The deck is the floor of a servo's gear room. Datum: middle of its underside, z up. It drops 3.5 mm into a case pocket, 38.4 × 18.2 mm, R1.7; a cover, 38.2 × 18 mm inside, R1.6, fits round its edge from z 3.6 and clamps it at z 5.6, over 2 mm screws at (±17.4, ±7.3) and M1.6 screws at (−2.9, ±7.9). Between case and cover a 0.6 mm O-ring lies round its edge, z 3.15 to 3.6.

- x −9.9: a bearing, 6 × 12 × 3 mm, stands on you by its bore from z 3.2 and takes 300 N. A 17.1 mm wheel turns round it from z 4.8, its 14 mm skirt from z 3.2. A potentiometer hangs below, its ears at z −3.5, 1.7 mm tapping screws at y ±6.9, its 4.6 mm pilot reaching z 0.8, its 3 mm shaft passing up through the bearing.
- x 0.85: a bush, 5.6 × 1.6 mm, seats at z 1.7. Round it turns a 13.8 mm wheel, z 1.9 to 2.9.
- x 8.95: a motor below, pilot 5 × 0.8 mm, M1.6 screws at y ±5.5. Its 3.5 mm pinion reaches z 3.3 and drives that wheel.
- x 9.7: hold a 2 mm pin from z 4.85. Its gear rests at z 7.7 and hangs round you to z 3.15, 7.6 mm inside, 14.7 outside.

Axes within 0.04 mm, motor 0.08. Yearly need: 20,000.

Everything in the gear train hangs on this part, and most of its shape is bosses and hollows, so it is moulded in PA6-GF30 and milled where position matters. Outer edge, lugs, bearing pedestal, bush seat and pin seat are cut in one set-up; the motor's pilot is cut from below.

The difficult spot is x 9.7, where the pin stands almost over the motor pinion. A 7 mm tower carries the pin above a 4.2 mm chamber in which the pinion turns. One side of the tower is scooped out, so that the 13.8 mm wheel drops past it and meets the pinion. The hanging gear clears the tower by 0.3 mm.

The bearing's pedestal is hollow for the potentiometer's shaft: 7.2 mm outside, 3.4 mm inside. At its foot, 300 N acts 3 mm up: 900 × 3.6 / 125 = 26 MPa, which the nylon bears. Four short braces tie it to the rim. The floor is 1.7 mm thick, just enough for the bush.

The part in build123d (millimetres):

```python
"""Gear deck. Origin: the middle of the underside. Register, lugs, pedestal and pin seats are milled in one set-up.."""

import math
from collections import namedtuple
from build123d import *

LENGTH = 40.6
WIDTH = 20.4
BOTTOM_H = 3
CASE_H = 25
WALL = 1.2
DRAFT, BORE_DRAFT = 1, 0.5  # degrees
LEAD_IN, INSIDE_R = 0.3, 0.4
ROOM_L, ROOM_W, ROOM_R = LENGTH - 2 * WALL, WIDTH - 2 * WALL, 1.6  # the register of both case joints
REGISTER_PLAY = 0.01
POCKET_PLAY = 0.1
STOCK = 0.2
OUTPUT_X = -9.9
SIDE_X, SIDE_Y = -2.9, 7.9
SIDE_SCREWS = [(SIDE_X, SIDE_Y), (SIDE_X, -SIDE_Y)]
SMALL_CLEAR = 1.8
SIDE_LUG_D = 4.6
CORNER_X, CORNER_Y = 17.4, 7.3
CORNER_SCREWS = [(i * CORNER_X, j * CORNER_Y) for i in (-1, 1) for j in (-1, 1)]
LONG_GUIDE = 2.2
CORNER_BOSS_D = 4


class Gear(namedtuple("Gear", "module teeth shift backlash addendum")):
    @property
    def pitch_r(self):
        return self.module * self.teeth / 2

    @property
    def tip_r(self):
        return self.pitch_r + self.module * (self.addendum + self.shift)

    @property
    def root_r(self):
        return self.pitch_r - self.module * (1.25 - self.shift)


def gear_pair(module, pinion_teeth, wheel_teeth, backlash):
    """A pinion with shortened tips and its wheel, shifted equally both ways; each is thinned by half the mesh's backlash."""
    return Gear(module, pinion_teeth, SHIFT, backlash / 2, PINION_ADDENDUM), Gear(module, wheel_teeth, -SHIFT, backlash / 2, 1)


SHIFT = 0.45
PINION_ADDENDUM = 0.85
FINE, COARSE = 0.3, 0.5  # modules
MOTOR_PINION, FIRST_WHEEL = gear_pair(FINE, 9, 45, 0.06)
FIRST_PINION, SECOND_WHEEL = gear_pair(FINE, 11, 48, 0.04)
SECOND_PINION, THIRD_WHEEL = gear_pair(FINE, 13, 46, 0.034)
THIRD_PINION, OUTPUT_WHEEL = gear_pair(COARSE, 10, 33, 0.02)  # 255:1 in all; teeth, pins and journal leave 0.48 degrees of play at the output
CENTRE_X = OUTPUT_X + OUTPUT_WHEEL.pitch_r + THIRD_PINION.pitch_r
MOTOR_X = CENTRE_X + FIRST_WHEEL.pitch_r + MOTOR_PINION.pitch_r
OUTER_X = CENTRE_X + SECOND_WHEEL.pitch_r + FIRST_PINION.pitch_r
FIRST_WHEEL_T = 1
SECOND_WHEEL_T = 1.4
THIRD_WHEEL_T = 2.8
OUTPUT_WHEEL_T = 5
GEAR_CLEAR = 0.25
END_PLAY = 0.1
BELL_ROOF = 2.1
FIRST_PINION_L = FIRST_WHEEL_T + SECOND_WHEEL_T + 2 * GEAR_CLEAR
SECOND_PINION_L = BELL_ROOF + GEAR_CLEAR + THIRD_WHEEL_T
THIRD_PINION_L = OUTPUT_WHEEL_T + GEAR_CLEAR + THIRD_WHEEL_T
PIN_SEAT_D = 1.98
OUTER_PIN_L = 9.8
PIN_END_GAP = 0.15
BUSH_FLANGE_T = 0.2
BUSH_SEAT_D = 5.56
BUSH_SEAT_L = 1.65
Bearing = namedtuple("Bearing", "d width inner_d outer_bore")
BEARING_BORE = 6
LOWER_BEARING = Bearing(12, 3, 7.7, 10.4)
SKIRT_H = 1.6
BUSH_BOSS_D = 7.6
DECK_POCKET = 3.5
DECK_T, DECK_H, RIM_H, RIM_T = 1.7, 5.6, 4.5, 0.95
TOWER_D, CHAMBER_D, CHAMBER_H, VENT_D = 7, 4.2, 3.7, 1.2
PEDESTAL_D, PEDESTAL_BORE = 7.2, 3.4
BRACE_T, BRACE_H, BRACE_ANGLE = 1.3, 1.2, 65
POT_BOSS_D, POT_BOSS_H, POT_PILOT = 3.4, 3.5, 1.5
MOTOR_PLAY, POT_PLAY, PILOT_DEPTH = 0.02, 0.05, 1
MOTOR_HEAD_SEAT_D, MOTOR_HEAD_SINK = 3.5, 0.3
MOTOR_NOSE_D = 5
MOTOR_SCREW_Y = 5.5
POT_BUSH_D = 4.6
POT_SCREW_Y = 6.9
Z_CASE = BOTTOM_H
Z_DECK = Z_CASE + CASE_H - DECK_POCKET
Z_FLOOR = Z_DECK + DECK_T
Z_FEET = Z_DECK + DECK_H
Z_FIRST = Z_FLOOR + BUSH_FLANGE_T
Z_THIRD = Z_FIRST + FIRST_PINION_L
Z_SECOND = Z_THIRD + THIRD_PINION_L - SECOND_PINION_L
Z_OUTPUT = Z_THIRD - SKIRT_H
Z_BUSHES = Z_THIRD + THIRD_PINION_L + END_PLAY + BUSH_FLANGE_T
Z_PIN_TOP = Z_BUSHES + BUSH_SEAT_L - PIN_END_GAP
Z_PIN_FOOT = Z_PIN_TOP - OUTER_PIN_L


def level(z):
    return Plane.XY.offset(z)


def discs(z, places, d):
    with BuildSketch(level(z)) as sketch:
        with Locations(*places):
            Circle(d / 2)
    return sketch.sketch


def room(z, grow=0):
    """The outline of the register, grown all round."""
    with BuildSketch(level(z)) as sketch:
        RectangleRounded(ROOM_L + 2 * grow, ROOM_W + 2 * grow, ROOM_R + grow)
    return sketch.sketch


def side_notches(z, d):
    """A U round each side screw, open toward its long side."""
    with BuildSketch(level(z)) as sketch:
        with Locations(*[(x, y + math.copysign(d, y)) for x, y in SIDE_SCREWS]):
            SlotCenterToCenter(2 * d, d, rotation=90)
    return sketch.sketch


def screw_bosses(z, corner_d, side_d, grow):
    """A boss at each case screw, run out into the walls and trimmed to the register."""
    with BuildSketch(level(z)) as sketch:
        with Locations(*[(x + math.copysign(corner_d / 2, x), y + math.copysign(corner_d / 2, y)) for x, y in CORNER_SCREWS]):
            RectangleRounded(2 * corner_d, 2 * corner_d, corner_d / 2)
        add(side_notches(0, side_d))
        add(room(0, grow), mode=Mode.INTERSECT)
    return sketch.sketch


def edges_at(part, z):
    """The edges that lie level at height z."""
    return [edge for edge in part.edges() if all(abs((edge @ t).Z - z) < 0.01 for t in (0, 0.5, 1))]


def turned(x, *corners):
    """The half section (radius, height) of a round feature whose axis stands at x."""
    with BuildSketch(Plane.XZ) as sketch:
        with BuildLine():
            Polyline(*[(x + r, z) for r, z in corners], close=True)
        make_face()
    return sketch.sketch


def upright(x):
    return Axis((x, 0, 0), (0, 0, 1))


def clamping_lugs(z, grow):
    """Where the gear cover bears on the deck: a lug at each case screw, trimmed to clear the wheels."""
    with BuildSketch(level(z)) as sketch:
        add(screw_bosses(0, CORNER_BOSS_D, SIDE_LUG_D, grow))
        for x, gear in ((OUTPUT_X, OUTPUT_WHEEL), (CENTRE_X, THIRD_WHEEL)):
            add(discs(0, [(x, 0)], 2 * (gear.tip_r + GEAR_CLEAR)), mode=Mode.SUBTRACT)
    return sketch.sketch


def tower():
    """It holds the outer pin, and is scooped on one side so that the first wheel drops past it."""
    height = Z_SECOND - Z_FLOOR + STOCK
    with BuildPart() as part:
        extrude(discs(DECK_T, [(OUTER_X, 0)], TOWER_D), height, taper=DRAFT)
        extrude(discs(DECK_T, [(CENTRE_X, 0)], 2 * (FIRST_WHEEL.tip_r + GEAR_CLEAR)), height, taper=-BORE_DRAFT, mode=Mode.SUBTRACT)
    return part.part


def gear_deck_moulding():
    """The deck as it leaves the mould, with stock on its outline, lugs and seats."""
    output, centre, motor, outer = [[(x, 0)] for x in (OUTPUT_X, CENTRE_X, MOTOR_X, OUTER_X)]
    pot_screws, motor_screws = [[(x, y), (x, -y)] for x, y in ((OUTPUT_X, POT_SCREW_Y), (MOTOR_X, MOTOR_SCREW_Y))]
    height, shoulder, pin_foot = DECK_H + STOCK, Z_OUTPUT - Z_DECK, Z_PIN_FOOT - Z_DECK + STOCK
    with BuildPart() as deck:
        # tray with a lug at each case screw; its corners are closed, so that the O-ring lies against it all round but for the side screws' slots
        extrude(room(0, STOCK + POCKET_PLAY / 2), height, taper=BORE_DRAFT)
        with BuildPart(mode=Mode.SUBTRACT) as tray:
            extrude(room(RIM_H, -RIM_T), DECK_T - RIM_H, taper=DRAFT)
            fillet(edges_at(tray, DECK_T), INSIDE_R)
            extrude(room(RIM_H, WALL), height - RIM_H)
            extrude(clamping_lugs(height, WALL / 2), DECK_T - height, taper=-BORE_DRAFT, mode=Mode.SUBTRACT)
        extrude(discs(0, CORNER_SCREWS, LONG_GUIDE), height, taper=-BORE_DRAFT / 2, mode=Mode.SUBTRACT)
        extrude(side_notches(0, SMALL_CLEAR), height, taper=-BORE_DRAFT, mode=Mode.SUBTRACT)

        # braces from the pedestal to the rim
        with BuildSketch(level(DECK_T)):
            with Locations(*output):
                for angle in (BRACE_ANGLE, -BRACE_ANGLE):
                    Rectangle(LENGTH, BRACE_T, rotation=angle)
            add(room(0, -RIM_T / 2), mode=Mode.INTERSECT)
        extrude(amount=BRACE_H, taper=DRAFT)

        # hollow pedestal for the lower bearing, with the potentiometer's pilot and bosses under it
        top, journal = shoulder + LOWER_BEARING.width, BEARING_BORE / 2 + STOCK
        revolve(turned(OUTPUT_X, (0, DECK_T), (PEDESTAL_D / 2, DECK_T), (PEDESTAL_D / 2, shoulder + STOCK), (journal, shoulder + STOCK),
                       (journal, top - LEAD_IN - STOCK), (BEARING_BORE / 2 - LEAD_IN, top), (0, top)), upright(OUTPUT_X))
        extrude(discs(0, output, PEDESTAL_BORE), top, taper=BORE_DRAFT, mode=Mode.SUBTRACT)
        extrude(discs(0, output, POT_BUSH_D + POT_PLAY), PILOT_DEPTH, mode=Mode.SUBTRACT)
        extrude(discs(0, pot_screws, POT_BOSS_D), -POT_BOSS_H, taper=BORE_DRAFT)
        extrude(discs(-POT_BOSS_H, pot_screws, POT_PILOT), POT_BOSS_H + DECK_T, taper=BORE_DRAFT, mode=Mode.SUBTRACT)

        # seat of the centre bush
        extrude(discs(DECK_T, centre, BUSH_BOSS_D), STOCK)
        extrude(discs(0, centre, BUSH_SEAT_D - 2 * STOCK), DECK_T + STOCK, mode=Mode.SUBTRACT)

        # tower over the motor pinion, and the motor's pilot and screws
        add(tower())
        extrude(discs(0, motor, MOTOR_NOSE_D - 2 * STOCK), PILOT_DEPTH - STOCK, mode=Mode.SUBTRACT)
        extrude(discs(0, motor, CHAMBER_D), CHAMBER_H, taper=DRAFT, mode=Mode.SUBTRACT)
        extrude(discs(0, outer, VENT_D), pin_foot, mode=Mode.SUBTRACT)
        extrude(discs(pin_foot, outer, PIN_SEAT_D - 2 * STOCK), OUTER_PIN_L, mode=Mode.SUBTRACT)
        extrude(discs(0, motor_screws, SMALL_CLEAR), DECK_T, mode=Mode.SUBTRACT)
        extrude(discs(DECK_T, motor_screws, MOTOR_HEAD_SEAT_D), -MOTOR_HEAD_SINK, mode=Mode.SUBTRACT)
    return deck.part


output, centre, outer = [[(x, 0)] for x in (OUTPUT_X, CENTRE_X, OUTER_X)]
with BuildPart() as deck:
    add(gear_deck_moulding())
    with BuildPart(mode=Mode.INTERSECT) as register:
        extrude(room(-POT_BOSS_H, -REGISTER_PLAY), POT_BOSS_H + DECK_H)
        chamfer(register.edges().group_by(Axis.Z)[-1], LEAD_IN)
        extrude(discs(DECK_H, outer, TOWER_D), Z_SECOND - Z_FEET)
        extrude(discs(DECK_H, output, PEDESTAL_D), LOWER_BEARING.width)
    with BuildSketch(level(Z_OUTPUT - Z_DECK)):
        with Locations(*output):
            Circle(LOWER_BEARING.d / 2)
            Circle(BEARING_BORE / 2, mode=Mode.SUBTRACT)
    extrude(amount=LOWER_BEARING.width, mode=Mode.SUBTRACT)
    extrude(discs(DECK_T, centre, BUSH_BOSS_D + 2 * STOCK), 2 * STOCK, mode=Mode.SUBTRACT)
    extrude(discs(0, centre, BUSH_SEAT_D), DECK_T, mode=Mode.SUBTRACT)
    extrude(discs(Z_PIN_FOOT - Z_DECK, outer, PIN_SEAT_D), OUTER_PIN_L, mode=Mode.SUBTRACT)
    extrude(discs(0, [(MOTOR_X, 0)], MOTOR_NOSE_D + MOTOR_PLAY), PILOT_DEPTH, mode=Mode.SUBTRACT)

result = deck.part
```
